Two capacitors smooth a drone's supply, one along each side of a deck plate. Each needs a holder, and one design should serve both sides.

- Capacitor: 12.5 mm across, 35 mm long, 7 g, lying parallel to the plate's straight edge.
- Plate: 3 mm thick. Two 3.2 mm holes for M3 screws lie 24 mm apart, 7 mm in from the edge.
- Midway between these holes, 9 mm in from the edge, a rubber damper comes through the plate. Its lip, 9.5 mm across, stands out under the plate, with a washer and a nut below it.
- The capacitor's axis lies 14.5 mm outboard of the hole line and 1.5 mm above the plate's underside. The holder fixes to that underside.
- The capacitor is put in from the side, after the plate is mounted.
- Constant vibration from the rotors; 300 a year.

The capacitor lies beside the plate, not under it, so the holder has to reach round the edge. That shape, with a thin curved wall, prints in nylon powder without a mould.

A half-round trough, 32 mm long, cups the capacitor's inboard side and stays open outboard, so the can is pushed in sideways and glued. The bore is 12.6 mm, leaving a thin film for the glue. The wall is 1.15 mm, which fits between can and plate edge. It has little to carry: even at 39 m/s², 7 g weighs only 0.3 N.

Two tabs run from the trough under the plate. They are 7.6 mm wide and 2.5 mm thick, with 3.4 mm screw holes. A full-length flange would hit the damper between the holes; the 16.4 mm gap between separate tabs clears its lip by over 3 mm on each side. They also use less powder. The piece is the same from either end, so turning it round makes the other side's holder.

The model, in build123d:

```python
"""Capacitor cradle. Two tabs under the middle plate, and a trough along its edge; the origin lies on the capacitor's axis."""

from build123d import *

PLATE_T = 3
BOTTOM_Z = 82
SHORT_STANDOFF = 28
DECK_Z = BOTTOM_Z + PLATE_T
MIDDLE_Z = DECK_Z + SHORT_STANDOFF
CAP_AT = (3, 47.5, 114.5)
CAP_D = 12.5
CRADLE_L, CRADLE_WALL, CRADLE_TAB_T, CRADLE_SCREW = 32, 1.5, 2.5, (12, 33)

under = MIDDLE_Z - CAP_AT[2]
with BuildPart() as cradle:
    with BuildSketch(Plane.YZ):
        Circle(CAP_D / 2 + CRADLE_WALL - 0.3)
        Rectangle(CAP_D, 2 * CAP_D, align=(Align.MIN, Align.CENTER), mode=Mode.SUBTRACT)
    extrude(amount=CRADLE_L / 2, both=True)
    with BuildSketch(Plane.XY.offset(under)):
        with Locations(*[(way * CRADLE_SCREW[0], CRADLE_SCREW[1] - CAP_AT[1] - 4) for way in (-1, 1)]):
            RectangleRounded(7.6, CAP_AT[1] - CRADLE_SCREW[1], 2, align=(Align.CENTER, Align.MIN))
    extrude(amount=-CRADLE_TAB_T)
    Cylinder(CAP_D / 2 + 0.05, CRADLE_L, rotation=(0, 90, 0), mode=Mode.SUBTRACT)
    with Locations(*[(way * CRADLE_SCREW[0], CRADLE_SCREW[1] - CAP_AT[1]) for way in (-1, 1)]):
        Hole(3.4 / 2)

result = cradle.part
```
